Between the motor's worm and the output gear of a walking toy sits one double gear, free on a fixed 1.5 mm steel axle. Take its axle's middle as zero. The worm is acetal, single-start, module 0.4 and 3.6 mm in pitch diameter, with its thread thinned by 0.14 mm for backlash; it crosses 6.0 mm above the axle at the middle. The output gear, also acetal, has 29 teeth of module 0.4 with a profile shift of -0.35. Its axis is parallel at 7.8 mm, and its 2.2 mm face is centred 5.45 mm to one side. Frame walls stand 6.8 mm to either side. At stall the output gear takes 8.8 mN m. The gears are greased and this one turns at about 670 rpm as the toy walks; 200,000 a year.

The two centre distances settle the teeth: 21 for the wheel, since 2 x 6.0 - 3.6 = 8.4 mm, and 10 for the pinion. I shift the pinion's teeth outward by 0.35 module to match the output gear, which also makes their roots stronger. The stall load is 8.8 / 5.8 = 1.5 N. At a tooth's tip that gives 6 x 1.5 x 0.87 / (2.2 x 0.62²) = 9 MPa at its root.

Nylon runs well against acetal on both sides. The wheel's teeth are straight, so both sets leave the mould without unscrewing. They lie askew in the worm's thread, which leads by 6.3°, and the 0.14 mm taken off that thread gives them room.

The pinion runs all the way to one end, and a plain 3.3 mm hub reaches the other. Each stops 0.25 mm from its wall, so the walls locate the gear without washers. The bore is 1.65 mm for free running.

A stub left by the gate on an end face would rub on the wall. A notch in the hub's end, 1.2 mm wide and 0.6 mm deep, keeps it below the surface.

The part in CadQuery (millimetres):

```python
"""Compound gear, about its axle's middle. The axle is along z: the worm lies toward +y, the output gear toward -x, at the +z end."""

import math
import cadquery as cq

DRAFT = 1
SEAT_PLAY = 0.15  # on the shafts
WORM_MODULE = 0.4
WHEEL_TEETH = 21
SPUR_MODULE = 0.4
PINION_TEETH = 10
SHIFT = 0.35
FACE, BACKLASH = 2.2, 0.07
GATE_NOTCH, GATE_SINK = 1.2, 0.6  # width and depth of the notch that keeps the gate's stub under the compound gear's thrust face
AXLE_D = 1.5
FRAME_Y = 6.8


def post(d, x, y, free, root):
    """An upright boss or core pin, d across at its free end, with draft toward its root."""
    height = abs(root - free)
    root_r = d / 2 + height * math.tan(math.radians(DRAFT))
    way = cq.Vector(0, 0, root - free)
    return cq.Workplane(obj=cq.Solid.makeCone(d / 2, root_r, height, cq.Vector(x, y, free), way))


def gear_outline(module, teeth, shift=0.0, phase=0.0):
    """Involute teeth of 20 degrees; the first points to phase."""
    pitch, angle = module * teeth / 2, math.radians(20)
    base, root, tip = pitch * math.cos(angle), pitch - module * (1.25 - shift), pitch + module * (1 + shift) - 0.03
    involute = lambda a: math.tan(a) - a
    thick = module * (math.pi / 2 + 2 * shift * math.tan(angle)) - BACKLASH / 2
    half = lambda r: thick / 2 / pitch + involute(angle) - involute(math.acos(min(base / r, 1)))
    at = lambda r, a: (r * math.cos(a), r * math.sin(a))
    radii, step = [root + (tip - root) * k / 5 for k in range(6)], 2 * math.pi / teeth
    outline = cq.Workplane("XY").moveTo(*at(root, math.radians(phase) - half(root)))
    for mid in (math.radians(phase) + k * step for k in range(teeth)):
        rising, falling = ([at(r, mid + s * half(r)) for r in radii] for s in (-1, 1))
        outline = (
            outline.spline(rising[1:], includeCurrent=True)
            .lineTo(*falling[-1])
            .spline(falling[-2::-1], includeCurrent=True)
            .lineTo(*at(root, mid + step - half(root)))
        )
    return outline.close()


def make_compound_gear():
    end = FRAME_Y - 0.25
    wheel = gear_outline(WORM_MODULE, WHEEL_TEETH, 0, 90 + 180 / WHEEL_TEETH).extrude(FACE / 2, both=True)
    pinion = gear_outline(SPUR_MODULE, PINION_TEETH, SHIFT, 180 + 180 / PINION_TEETH).extrude(end)
    notch = cq.Workplane("XY").box(2, GATE_NOTCH, GATE_SINK, centered=(False, True, False)).translate((0, 0, -end))
    return (
        wheel.union(pinion)
        .union(post(3.3, 0, 0, -end, 0))
        .faces("<Z")
        .workplane(origin=(0, 0, 0))
        .hole(AXLE_D + SEAT_PLAY)
        .edges("%CIRCLE")
        .filter(lambda e: e.radius() < 1)
        .chamfer(0.2)
        .cut(notch)
    )


result = make_compound_gear()
```
